Job: hold a cutting torch's valve block on the ends of its two gas tubes, and tie the top of the torch's height rack to them. The block must come off without unbrazing.

Datum: the torch's axis on the block's underside.
- Block: 34 × 22 mm underside, long side turned 45° clockwise from x. M4 threads at (−11.3, 4.2) and (11.3, −4.2) mm.
- Tubes: 8 mm brass, at y = ±6 mm, passing up into the block. Around each, the block has an O-ring recess, 10.4 mm wide and open below, that needs a flat cover.
- Rack: 10 mm square, ending 4 mm below the datum, M4 thread at (17, 13.5) mm, screwed from above.
- Gas at 10 bar; 30 N along the rack. The underside is the lower end stop.
- 400 a year.

The rack's end leaves 4 mm, so this is a 4 mm plate of C260 brass, laser-cut and brazed to the tubes.

Its outline joins two shapes. One is the block's own 34 × 22 mm rectangle at 45°, which covers both O-ring recesses and gives the block a full seat. The other is an arm from a 22 mm disc to a 10 mm eye over the rack. The eye stands outside the block, so its screw can be reached from above.

Two 4.5 mm holes pass the block's screws from below. With both recesses under pressure, 2 × 85 mm² at 10 bar pushes with 170 N, or 85 N for each M4 screw. The seals need no squeeze from the plate beyond closing their recess.

The tube holes are drilled to 8.1 mm for an even braze gap. The rack's hole is 4.2 mm.

CAD program (CadQuery, mm):

```python
"""Tube flange. z = 0 is the plate's underside; the brief's datum, the block's underside, is at z = 4."""

from math import acos, atan2, cos, degrees, hypot, radians, sin
import cadquery as cq

BRAZE_GAP = 0.1
TUBE_D = 8
RACK_SCREW = (17, 13.5)
HEAD_D = 22
STRAP_T = 4
TUBE_Y = 6
VALVE_BLOCK, BLOCK_TURN = (34, 22, 40), -45
FLANGE_SCREWS = [(-11, -5), (11, 5)]


def polar(r, angle):
    return cq.Vector(r * cos(radians(angle)), r * sin(radians(angle)))


def strap():
    eye, small = cq.Vector(*RACK_SCREW), 5
    heading = degrees(atan2(eye.y, eye.x))
    spread = degrees(acos((HEAD_D / 2 - small) / hypot(*RACK_SCREW)))
    left, right = heading + spread, heading - spread
    return (
        cq.Workplane("XY")
        .moveTo(*polar(HEAD_D / 2, right).toTuple()[:2])
        .lineTo(*(eye + polar(small, right)).toTuple()[:2])
        .threePointArc(
            (eye + polar(small, heading)).toTuple()[:2],
            (eye + polar(small, left)).toTuple()[:2],
        )
        .lineTo(*polar(HEAD_D / 2, left).toTuple()[:2])
        .close()
        .extrude(STRAP_T)
    )


flange = (
    cq.Workplane("XY")
    .transformed(rotate=(0, 0, BLOCK_TURN))
    .box(*VALVE_BLOCK[:2], STRAP_T, centered=(True, True, False))
    .edges("|Z")
    .fillet(0.6)
    .union(strap())
)

result = (
    flange.faces(">Z")
    .workplane(origin=(0, 0, 0))
    .pushPoints([RACK_SCREW])
    .hole(2 * 2.1)
    .faces(">Z")
    .workplane(origin=(0, 0, 0))
    .pushPoints([(0, -TUBE_Y), (0, TUBE_Y)])
    .hole(TUBE_D + BRAZE_GAP)
    .faces(">Z")
    .workplane(origin=(0, 0, 0))
    .transformed(rotate=(0, 0, BLOCK_TURN))
    .pushPoints(FLANGE_SCREWS)
    .hole(4.5)
)
```
